A vacuum pump has a hand-set valve that lets in air when damp gas is pumped. Please design the knob that turns its spindle.

Heights are from the housing's flat top, with the valve shut. The spindle ends in a knurl of 10 mm diameter that runs from 6 to 23.5 mm. Below the knurl is a plain land of 20 mm diameter. The valve opens in six turns and the spindle rises 1 mm a turn. Stops on the spindle end its travel both ways, so the knob must not slip when a user turns hard against them, and it must never touch the housing itself.

Fingers may be oily or gloved. The room is at 13 to 40 °C, but the oil in the pump reaches about 70 °C and warms the housing. The quantity is 3,000 a year.

I mould the knob in PA6, which withstands oil and the warm housing and is tough enough to be pressed on a knurl. At 3,000 a year a simple two-part mould pays.

A diameter of 45 mm gives the hand good leverage over the 10 mm knurl, and twelve flutes, 0.9 mm deep, give oily fingers a hold. The knob is 24 mm high and hollow, with a 3 mm skirt and a 2.5 mm top, because a solid one would sink as it cooled. Its sides have 1.5° of draft.

A boss of 15 mm hangs from the top and reaches 12 mm down the spindle. Its hole needs draft to leave the mould, and a tapered hole would grip the knurl at one end only. So it is moulded undersize and bored straight to 9.6 mm, for 0.4 mm of interference. PA6 grows by about 0.6% as it takes up damp from the air, and by about 0.35% more than the steel spindle when both warm from 20 to 70 °C. On 10 mm that makes 0.06 + 0.035 = 0.095 mm. A bore of 9.9 mm would lose nearly its whole interference of 0.1 mm, and the knob could slip when a user turns hard against a stop. At 9.6 mm, 0.3 mm stays for the knurl to bite. With the knurl's end against the top, the skirt stays 2 mm above the housing when the valve is shut.

CAD program (build123d, mm):

```python
"""Ballast knob, top up. z = 0 is the skirt's rim, 2 mm above the housing's flat top when the valve is shut."""

import math
from build123d import *

DRAFT = 1.5
PLASTIC = 2.5
KNOB_D = 45
KNOB_H = 24
KNOB_FLUTES = 12
KNURL_D = 10
UP = (Align.CENTER, Align.CENTER, Align.MIN)
WAYS = {"+X": (1, 0, 0), "-X": (-1, 0, 0), "+Y": (0, 1, 0), "-Y": (0, -1, 0), "+Z": (0, 0, 1), "-Z": (0, 0, -1)}
DRILL_POINT, LEAD_IN = 140, 30


def tan(degrees):
    return math.tan(math.radians(degrees))


def side(way, level):
    """The plane at that coordinate, looking that way."""
    return Plane(Vector(WAYS["+" + way[1]]) * level, x_dir=WAYS["+Y" if way[1] == "X" else "+X"], z_dir=WAYS[way])


def on(plane, points):
    """Points of a piece as they fall on a plane."""
    return [tuple(plane.to_local_coords(Vector(p)))[:2] for p in points]


CENTRE, GROOVE_W = [(0, 0)], 3
# Each face: way, level and holes. Each hole: kind, diameter, depth and places.
KNOB_FACES = [("-Z", 0, [("ream", KNURL_D - 0.4, KNOB_H - PLASTIC, CENTRE)])]  # pressed on the spindle's knurl; damp and warmth take 0.1 of the grip


def machine(faces):
    """Faces the piece that is being built, and cuts each face's holes."""
    for way, level, holes in faces:
        plane = side(way, level)
        with Locations(plane):
            Box(600, 600, 50, align=UP, mode=Mode.SUBTRACT)
            for kind, d, depth, at in holes:
                inner, outer = ((d - GROOVE_W) / 2, (d + GROOVE_W) / 2) if kind == "groove" else (0, d / 2)
                point = outer / tan(DRILL_POINT / 2) * (kind == "drill")
                hole = turned((inner, 0), (inner, -depth - point), (outer, -depth), (outer + depth * tan(LEAD_IN) * (kind == "lead"), 0))
                with Locations(*on(plane, at)):
                    add(hole, mode=Mode.SUBTRACT)


def turned(*profile):
    """A profile of (radius, z), turned about z."""
    return Solid.revolve(Face(Wire.make_polygon([(r, 0, z) for r, z in profile])), 360, Axis.Z)


def pad(plane, at, size, height, radius=0, taper=DRAFT):
    """Drafted bosses (size: a diameter) or blocks with round corners (size: two sides) that stand on a plane."""
    with BuildPart() as pads:
        with BuildSketch(plane):
            with Locations(*on(plane, at)):
                RectangleRounded(*size, radius) if radius else Circle(size / 2)
        extrude(amount=height, taper=taper)
    return pads.part


def ballast_knob_moulding():
    ceiling = KNOB_H - PLASTIC
    with BuildPart() as knob:
        add(pad(Plane.XY, CENTRE, KNOB_D, KNOB_H))
        fillet(knob.edges().group_by(Axis.Z)[-1], 2)
        flutes = [p.position for p in PolarLocations(KNOB_D / 2 + 4.5, KNOB_FLUTES, 15)]
        add(pad(side("-Z", KNOB_H), flutes, 12, KNOB_H), mode=Mode.SUBTRACT)
        add(pad(Plane.XY, CENTRE, KNOB_D - 2 * PLASTIC - 1, ceiling), mode=Mode.SUBTRACT)
        add(pad(side("-Z", ceiling), CENTRE, KNURL_D + 2 * PLASTIC, 12, taper=1))
        add(pad(side("-Z", ceiling), CENTRE, KNURL_D - 1, 12, taper=-0.6), mode=Mode.SUBTRACT)
    return knob.part


with BuildPart() as knob:
    add(ballast_knob_moulding())
    machine(KNOB_FACES)

result = knob.part
```
